A crane's push-button pendant, 65 mm wide, 55 mm deep, 200 mm long and about 0.6 kg, needs a pocket on top of a lifter's 25 mm round steel handlebar, where the operator can read its buttons and pull it out upwards with one hand. The pocket's front will be closed by a separate flat piece that leans 6° outwards towards its top, so this part supplies only floor, back and sides. It gets knocked in daily use, and 60 are needed a year.

Floor, back and two sides can come from one blank, so I laser-cut 3.04 mm S235 and fold it: the floor first, on a neck 18 mm wide, then both sides, with 3 mm inside radii. The floor is 1 mm narrower than the space between the sides, so it does not foul them.

Inside, the pocket is 72 mm wide. It is 64 mm deep at the floor and 74 mm at the top, because the sides' front edges follow the 6° lean. The pendant drops in easily. The walls rise 94 mm above the floor, so the upper half stays free to grasp.

The floor rests on top of the bar. Both sides reach 8.5 mm further down, with round notches that fit over the bar; these locate the holder and give the weld some length. The floor also has a slot of 10 × 24 mm.

The model, in OpenSCAD:

```openscad
// Pendant holder. A folded pocket for the hoist's push-button pendant.

$fn = 96;

eps = 0.01;
T3 = 3.04;
SIDES = [1, -1];  // right, left
SLOT_PLAY = 0.2;
BAR_D = 25;
HOLDER_W = 78;
HOLDER_FRONT = -43;
HOLDER_BACK = 37;
HOLDER_TOP = 110;
HOLDER_BEND = 3;
HOLDER_FOOT = 4;
HOLDER_SILL = 24;
FLOOR_BACK = 16;
NECK_W = 18;
CORD_SLOT = [17, -6, 10, 24];  // x, y, width, length
FRONT_RAKE = 6;
FRONT_FOOT = HOLDER_FRONT + T3 + (HOLDER_TOP - BAR_D / 2) * tan(FRONT_RAKE);
FLOOR_FRONT = FRONT_FOOT + 0.5;

half = HOLDER_W / 2;
r = HOLDER_BEND;
big = HOLDER_BEND + T3;
back = HOLDER_BACK;
bend = back - big;

// A quarter bend about the origin, with a straight leg at each end.
module fold(leg_x, leg_y) {
    intersection() {
        difference() {
            circle(big);
            circle(r);
        }
        square(big);
    }
    translate([-leg_x, r]) square([leg_x, T3]);
    translate([r, -leg_y]) square([T3, leg_y]);
}

// A side wall of the pendant holder, up to its bend, with the notch that sits on the bar.
module holder_side() {
    difference() {
        polygon([
            [FRONT_FOOT, BAR_D / 2],
            [-FLOOR_BACK - 2, HOLDER_FOOT],
            [FLOOR_BACK + 2, HOLDER_FOOT],
            [bend, HOLDER_SILL],
            [bend, HOLDER_TOP],
            [HOLDER_FRONT + T3, HOLDER_TOP]
        ]);
        circle(BAR_D / 2 + SLOT_PLAY / 2);
    }
}

// The holder's floor, up to the bend in its neck.
module holder_floor() {
    w = CORD_SLOT[2];
    length = CORD_SLOT[3];
    difference() {
        union() {
            translate([0, (FLOOR_FRONT + FLOOR_BACK) / 2])
                offset(r = 2)
                    square([HOLDER_W - 2 * T3 - 1 - 4, FLOOR_BACK - FLOOR_FRONT - 4], center = true);
            translate([-NECK_W / 2, 0]) square([NECK_W, bend]);
        }
        translate([CORD_SLOT[0], CORD_SLOT[1]])
            hull()
                for (s = SIDES)
                    translate([0, s * (length - w) / 2]) circle(d = w);
    }
}

union() {
    // back wall and its bends to the sides
    translate([0, 0, HOLDER_SILL])
        linear_extrude(HOLDER_TOP - HOLDER_SILL)
            for (s = SIDES)
                scale([s, 1])
                    translate([half - big, bend]) fold(half - big, eps);

    // side walls
    for (x = [-half, half - T3])
        translate([x, 0, 0])
            rotate([90, 0, 90])
                linear_extrude(T3) holder_side();

    // neck, from the floor up to the back wall
    translate([-NECK_W / 2, 0, 0])
        rotate([90, 0, 90])
            linear_extrude(NECK_W)
                translate([bend, BAR_D / 2 + big])
                    mirror([0, 1])
                        fold(eps, HOLDER_SILL - BAR_D / 2 - big + eps);

    // floor
    translate([0, 0, BAR_D / 2])
        linear_extrude(T3) holder_floor();
}
```
